Design the top half of the body of a four-armed indoor drone. Datum: centre, joint plane z = 0; u along each diagonal arm, v across (mm).
- 200,000 a year; 1 m falls at 83 g.
- Lower half: 1.4 mm screws come up to z 3.7 at u 40 (socket 3.1 across, 0.6 deep) and at u 79.6, v ±9.6.
- Rotor drive: ears 0.9 thick lie on the joint plane at the outer screws and must be clamped. Its round cap, 14 across, rises to z 11.5 at u 80.5.
- Sensor dome: foot 43.2 across at z 9; screws from below, 23.3 out on the diagonals, in lugs 6.2 across.
- Sensor board: 30 across, underside z 9, two 2 mm holes 12.6 out on one diagonal; leads drop through the middle.
- Light board: top z −1.5 at u 50.5, must not lift.
- Guard: two 4 × 2.5 pegs at u 75.4, v ±7.9, turned 28°, and a curved tongue 10 from the cap's centre.

Falls and mass point to polypropylene, moulded with 0.8 mm walls and parted at the joint.

The outer bosses stop at z 0.9, so the screws clamp the drive's ears between the two halves. Their 1.1 mm pilot holes run to z 4.3, 0.6 mm past the screw tips. At u 40 the boss continues down as a 2.8 mm spigot and locates the halves.

Each arm has a 14.2 mm hole for the cap, two 4.2 × 2.7 mm sockets and a 1 mm arc slot for the guard. A small rib reaches down to z −1.3 and keeps the light board in place with 0.2 mm of play.

The dome's seat is open in the middle to 35 mm across, which saves mass and passes the leads. Four tongues reach inward to carry the sensor board, and two of them have 1.8 mm pegs. A round spine runs along each arm; there are also three gills a side and a ridge at the neck.

The part in CadQuery (millimetres):

```python
"""Upper shell."""

import math
import cadquery as cq

WALL = 0.8  # polypropylene
DRAFT = 1
FINE_DRAFT = 0.5  # ribs, bosses and bores
SCREW_L = 5
PILOT_D, CLEAR_D, BOSS_D, WELL_D, TIP_ROOM = 1.1, 1.6, 3, 3.1, 0.6
SKIN_ROWS = [
    (17.7, 17.7, 0, 4, 3, 8.6, 15, 0.8, 6, 1.2),
    (19.5, 15.9, 4, 4, 3, 8.6, 13, 0.8, 6, 1.2),
    (22.5, 14.2, 12, 4.2, 3, 8.6, 9, 0.9, 6, 1.2),
    (26, 12.8, 20, 4.4, 3.1, 8.5, 6.5, 1.1, 6, 1.2),
    (31, 11.1, 27.5, 4.5, 3.2, 7.8, 5, 1, 6, 1.3),
    (36.5, 9.8, 34.5, 4.4, 3.2, 7, 4, 0.8, 6, 1.6),
    (42, 8.6, 41, 4.2, 3.1, 6.2, 3.2, 0.6, 5.4, 1.7),
    (47.5, 7.7, 47, 3.9, 3, 5.4, 2.7, 0.5, 4.7, 1.4),
    (53, 6.9, 53, 3.7, 2.9, 4.9, 2.4, 0.4, 4.6, 1.2),
    (57.5, 6.6, 57.5, 3.6, 2.8, 4.7, 2.2, 0.3, 4.6, 1.2),
    (61.5, 7.1, 61.5, 3.5, 2.8, 4.6, 2.8, 0.3, 5.2, 1.6),
    (64, 8.2, 64, 3.4, 2.6, 6.6, 4.6, 2.8, 9, 3),
    (68, 10, 68, 3.3, 2.3, 7.7, 6.8, 4, 16.2, 4.1),
    (73, 12.2, 73, 3.4, 2, 7.9, 9.3, 4.1, 16.2, 4.4),
    (77, 13.3, 76, 3.6, 1.7, 7.9, 11, 4, 16.2, 4),
    (81.5, 13.6, 78, 3.6, 1.6, 7.9, 11.9, 4, 16.2, 3.4),
    (86, 12.1, 79, 3.6, 1.6, 7.9, 11.8, 4, 16.2, 2.4),
    (89.8, 9.2, 79.8, 3.6, 1.6, 7.9, 11.4, 4, 16.2, 1.3),
    (92.2, 5.6, 80.3, 3.6, 1.6, 7.9, 11, 4, 16.2, 0.6),
    (93.2, 2.4, 80.6, 3.6, 1.6, 7.9, 10.7, 4, 16.2, 0.3),
    (93.2, 0, 80.8, 3.6, 1.6, 7.9, 10.3, 4, 16.2, 0.3),
]
SPINE_W, SPINE_H, SPINE = 2.8, 1.3, [(23, 8.7), (30, 8), (37, 7.2), (44, 6.3), (51, 5.6), (58, 5.3), (62, 5.6), (66, 6.4)]  # u, z of its crest
GILLS, GILL_V, GILL_ANGLE, GILL_W = (41.2, 46.2, 51.2), 3.3, 50, 1.8
GILL_DEPTHS = [(97, -0.15), (83, 0.25), (67, 0.3), (52, 0.3), (37, 0.3), (24, 0.25), (10, -0.15)]  # angle above the seam, depth
COLLAR_U, COLLAR_BOW, COLLAR_W, COLLAR_PROUD = 56.9, 1.1, 2, 0.3
CAP_U = 80.5
CAP_R = 7.1
SOCKET_AT, SOCKET_ANGLE, SOCKET_SIZE = (75.4, 7.9), 28, (4.2, 2.7)  # for the guards
SOCKET_RIM_W, SOCKET_RIM_H = 0.5, 0.3
HOOK_R, HOOK_ANGLE, HOOK_W = 10, 20, 1
POD_SCREW, ROOT_SCREW_U, WELL_SEAT, REGISTER = (79.6, 9.6), 40, -1.3, 0.6
EAR_T = 0.9
SLIP = 0.2
SEAT = 9
DOME_R = 21.6
LUG_U = 33 / math.sqrt(2)
LUG_D = 6.2
SEAT_HOLE_R = 17.5
HEAD_PEG_R = 12.6
HEAD_PEG_D = 2
BOARD_T = 0.8
LIGHT_U = 50.5
LIGHT_Z = -2.3


def slope(angle):
    return math.tan(math.radians(angle))


def both(x, y):
    return [(x, y), (x, -y)]


def ring(radius, count):
    """Points evenly round the centre, the first on the diagonal."""
    angles = [math.radians(45 + 360 / count * i) for i in range(count)]
    return [(radius * math.cos(a), radius * math.sin(a)) for a in angles]


def pin(d, tip, root, at=((0, 0),), draft=FINE_DRAFT):
    """Round bosses or cored holes along z, d across at their tip and growing toward their root."""
    height = abs(root - tip)
    base, way = cq.Vector(0, 0, tip), cq.Vector(0, 0, 1 if root > tip else -1)
    if draft:
        one = cq.Solid.makeCone(d / 2, d / 2 + height * slope(draft), height, base, way)
    else:
        one = cq.Solid.makeCylinder(d / 2, height, base, way)
    return cq.Workplane("XY").pushPoints(list(at)).eachpoint(lambda loc: one.moved(loc))


def pad(length, width, root, tip, corner=0.0, at=(0, 0), angle=0, draft=FINE_DRAFT):
    """A rib, pad or pocket along z, length x width at its root and shrinking toward its tip."""
    outline = cq.Sketch().rect(length, width)
    if corner:
        outline = outline.vertices().fillet(corner).reset()
    return (
        cq.Workplane("XY", origin=(0, 0, root))
        .placeSketch(outline)
        .extrude(tip - root, taper=draft)
        .rotate((0, 0, 0), (0, 0, 1), angle)
        .translate((at[0], at[1], 0))
    )


def arc_slot(centre, radius, half, width, root, tip):
    def on_arc(r, angle, past=0.0):
        c, s = math.cos(math.radians(angle)), math.sin(math.radians(angle))
        return (centre[0] + r * c - past * s, centre[1] + r * s + past * c)

    outer, inner = radius + width / 2, radius - width / 2
    return (
        cq.Workplane("XY", origin=(0, 0, root))
        .moveTo(*on_arc(outer, -half))
        .threePointArc(on_arc(outer, 0), on_arc(outer, half))
        .threePointArc(on_arc(radius, half, width / 2), on_arc(inner, half))
        .threePointArc(on_arc(inner, 0), on_arc(inner, -half))
        .threePointArc(on_arc(radius, -half, -width / 2), on_arc(outer, -half))
        .close()
        .extrude(tip - root)
    )


def eased(points):
    """A control polygon with its corners cut."""
    out = [points[0]]
    for before, here, after in zip(points, points[1:], points[2:]):
        out += [(before + here) / 2, (before + here * 6 + after) / 8]
    return [*out, (points[-2] + points[-1]) / 2, points[-1]]


def bspline(poles):
    """The cubic B-spline of a control polygon, with evenly spaced knots."""
    second = (poles[1] * 3 + poles[2] * 7 + poles[3] * 2) / 12
    middle = [(a + b * 4 + c) / 6 for a, b, c in zip(poles[2:-4], poles[3:-3], poles[4:-2])]
    second_last = (poles[-2] * 3 + poles[-3] * 7 + poles[-4] * 2) / 12
    knots = [poles[0], second, *middle, second_last, poles[-1]]
    tangents = [(poles[1] - poles[0]) * 3, (poles[-1] - poles[-2]) * 3]
    return cq.Edge.makeSpline(knots, tangents, parameters=[float(i) for i in range(len(knots))], scale=False)


def skin_section(row):
    """Control points of one section, from the rim to the spine."""
    u, v, spine, high, wide, top, mound, rise, *_ = row
    span = math.hypot(u - spine, v)
    foot, ledge = span - mound, top - rise
    points = [(0, 0), (0.06, 0.35 * high), (0.2 * wide, 0.85 * high), (0.7 * wide, high + 0.15 * (ledge - high)), (foot - 0.3, ledge - 0.05),
              (foot + 0.1 * mound, ledge + 0.3 * rise), (foot + 0.3 * mound, ledge + 0.75 * rise), (foot + 0.65 * mound, top), (span, top)]
    return eased([cq.Vector(u + (spine - u) * s / span, v * (1 - s / span), z) for s, z in points])


def skin(inset=0.0):
    """One arm's quarter of the shell as a solid, inset from the outside."""
    net = list(zip(*(eased(line) for line in zip(*(skin_section(row) for row in SKIN_ROWS)))))
    last, top, sections = len(net) - 1, len(net[0]) - 1, []
    for i, row in enumerate(net):
        poles = []
        for j, point in enumerate(row):
            along = cq.Vector(1, -1, 0) if i == 0 else cq.Vector(0, -1, 0) if i == last else net[i + 1][j] - net[i - 1][j]
            across = cq.Vector(0, 0, 1) if j == 0 else cq.Vector(0, -1, 0) if j == top else row[j + 1] - row[j - 1]
            inward = cq.Vector(0, 0, -1) if j == top and i in (0, last) else along.cross(across).normalized()
            poles.append(point + inward * inset)
        sections.append(cq.Wire.assembleEdges([bspline(poles)]))
    flank = next(f for f in cq.Solid.makeLoft(sections).Faces() if f.geomType() == "BSPLINE")
    rim = min(flank.Edges(), key=lambda e: abs(e.Center().z))
    waist = min(flank.Edges(), key=lambda e: abs(e.Center().x - e.Center().y))
    centre = cq.Vector(0, 0, 0)
    crown, corner = sorted((waist.startPoint(), waist.endPoint()), key=lambda p: p.x)
    spoke = cq.Edge.makeLine(centre, corner)
    mitre = cq.Face.makeFromWires(cq.Wire.assembleEdges([waist, cq.Edge.makeLine(crown, centre), spoke]))
    seam = cq.Face.makeFromWires(cq.Wire.assembleEdges([rim, spoke, rim.mirror("XZ"), spoke.mirror("XZ")]))
    return cq.Solid.makeSolid(cq.Shell.makeShell([flank, mitre, flank.mirror("XZ"), mitre.mirror("XZ"), seam]))


outside = skin()


def on_skin(start, way, lift):
    """The point where a ray from the seam plane leaves the skin, lifted off it."""
    start = cq.Vector(*start)
    ray = cq.Edge.makeLine(start, start + way * 40)
    end = max(ray.intersect(outside).Vertices(), key=lambda v: (v.Center() - start).dot(way))
    face = min(outside.Faces(), key=lambda f: f.distance(end))
    return end.Center() + face.normalAt(end.Center()) * lift


def spine():
    """The round rib along the top of an arm."""
    sections = []
    for u, z in SPINE:
        arch = cq.Edge.makeBezier([
            cq.Vector(u, -SPINE_W / 2, z - SPINE_H),
            cq.Vector(u, -SPINE_W / 4, z + SPINE_H / 3),
            cq.Vector(u, SPINE_W / 4, z + SPINE_H / 3),
            cq.Vector(u, SPINE_W / 2, z - SPINE_H),
        ])
        sections.append(cq.Wire.assembleEdges([arch, cq.Edge.makeLine(arch.endPoint(), arch.startPoint())]))
    return cq.Solid.makeLoft(sections)


def four_arms(quarter):
    """A quarter set on the front right diagonal and mirrored into the other three."""
    first = quarter.rotate(cq.Vector(0, 0, 0), cq.Vector(0, 0, 1), 45).mirror("YZ")
    second = first.mirror("XZ")
    return cq.Workplane("XY").newObject([first, second, first.mirror("YZ"), second.mirror("YZ")])


def collar():
    """The low ridge round the neck of an arm."""
    across, sections = cq.Vector(COLLAR_W / 2, 0, 0), []
    for angle in range(6, 180, 12):
        way = cq.Vector(0, math.cos(math.radians(angle)), math.sin(math.radians(angle)))
        crest, foot = (on_skin((COLLAR_U - COLLAR_BOW * way.y ** 2, 0, 0.1), way, lift) for lift in (COLLAR_PROUD, -COLLAR_PROUD))
        sections.append([crest, foot + across, foot - across])
    first, last = ([p - cq.Vector(0, 0, 1.3) for p in end] for end in (sections[0], sections[-1]))
    band = cq.Solid.makeLoft([cq.Wire.makePolygon(corners, close=True) for corners in (first, *sections, last)])
    above = cq.Workplane("XY").box(200, 200, 20, centered=(True, True, False))
    return cq.Workplane(obj=band).intersect(above)


def gill(u):
    """A V-groove that starts beside the spine and runs down the flank."""
    c, s = math.cos(math.radians(GILL_ANGLE)), math.sin(math.radians(GILL_ANGLE))
    across = cq.Vector(-s, c, 0) * (GILL_W / 2)
    sections = []
    for rise, deep in GILL_DEPTHS:
        level = math.cos(math.radians(rise))
        way = cq.Vector(level * c, level * s, math.sin(math.radians(rise)))
        root, mouth = (on_skin((u, GILL_V, 0.1), way, lift) for lift in (-deep, 0.7 - deep))
        sections.append(cq.Wire.makePolygon([root, mouth + across, mouth - across], close=True))
    return cq.Solid.makeLoft(sections)


def upper_arm():
    gills = [gill(u) for u in GILLS]
    room = (
        cq.Workplane(obj=skin(WALL))
        .cut(pin(BOSS_D, EAR_T, SEAT, both(*POD_SCREW)))
        .cut(pin(BOSS_D, 0, SEAT, [(ROOT_SCREW_U, 0)]))
        .cut(pad(1, 4, SEAT, 0, at=(LIGHT_U + 2, 0)))
    )
    sockets = [((SOCKET_AT[0], way * SOCKET_AT[1]), way * SOCKET_ANGLE) for way in (1, -1)]
    rim_size = [size + 2 * SOCKET_RIM_W + 0.3 for size in SOCKET_SIZE]
    left, right = (pad(*rim_size, 3, SEAT, corner=1.2, at=at, angle=angle, draft=3) for at, angle in sockets)
    rims = left.union(right).intersect(outside.translate(cq.Vector(0, 0, SOCKET_RIM_H)))
    arm = (
        cq.Workplane(obj=outside)
        .union(rims)
        .union(spine())
        .union(collar())
        .cut(cq.Workplane("XY").newObject(gills + [groove.mirror("XZ") for groove in gills]))
        .cut(room)
        # spigot into the lower shell
        .union(pin(BOSS_D - 0.2, -REGISTER, 0.5, [(ROOT_SCREW_U, 0)], draft=3))
        .cut(pin(PILOT_D, 5.6, -1, [(ROOT_SCREW_U, 0)], draft=0))
        .union(pad(0.8, 3.8, 0.5, LIGHT_Z + BOARD_T + SLIP, at=(LIGHT_U + 2, 0)))  # holds the light board down
        .cut(pin(PILOT_D, WELL_SEAT + SCREW_L + TIP_ROOM, 0, both(*POD_SCREW), draft=0))
        .cut(pin(2 * CAP_R, EAR_T, SEAT, [(CAP_U, 0)], draft=0))
    )
    for at, angle in sockets:
        arm = arm.cut(pad(*SOCKET_SIZE, SEAT, 3.5, corner=0.6, at=at, angle=angle, draft=0))
    return arm.cut(arc_slot((CAP_U, 0), HOOK_R, HOOK_ANGLE, HOOK_W, 3, SEAT)).val()


seat = (
    pin(2 * DOME_R, SEAT, 3, draft=DRAFT)
    .union(pin(LUG_D, SEAT, 5, ring(LUG_U, 4), draft=DRAFT))
    .cut(four_arms(skin(WALL / 2)))
)

# open, but for four tongues under the sensor board
tongues = (
    cq.Workplane("XY", origin=(0, 0, SEAT - 1))
    .polarArray(SEAT_HOLE_R, 45, 360, 4)
    .slot2D(2 * (SEAT_HOLE_R - HEAD_PEG_R) + 4, 4)
    .extrude(2)
)
opening = cq.Workplane("XY", origin=(0, 0, SEAT - 1)).circle(SEAT_HOLE_R).extrude(2).cut(tongues)

shell = (
    four_arms(upper_arm())
    .combine()
    .union(seat)
    .cut(pin(2 * (DOME_R - WALL), SEAT - WALL, 0, draft=DRAFT))
    .cut(opening)
    .union(pin(HEAD_PEG_D - SLIP, SEAT + 1.1, SEAT - 0.4, ring(HEAD_PEG_R, 2), draft=0))
    .union(pin(HEAD_PEG_D - 0.5, SEAT + 1.6, SEAT + 1.1, ring(HEAD_PEG_R, 2), draft=15))
    .cut(pin(WELL_D, SEAT - WALL, 3, ring(LUG_U, 4)))
    .cut(pin(CLEAR_D, SEAT + 1, 3, ring(LUG_U, 4), draft=0))
)

result = shell
```
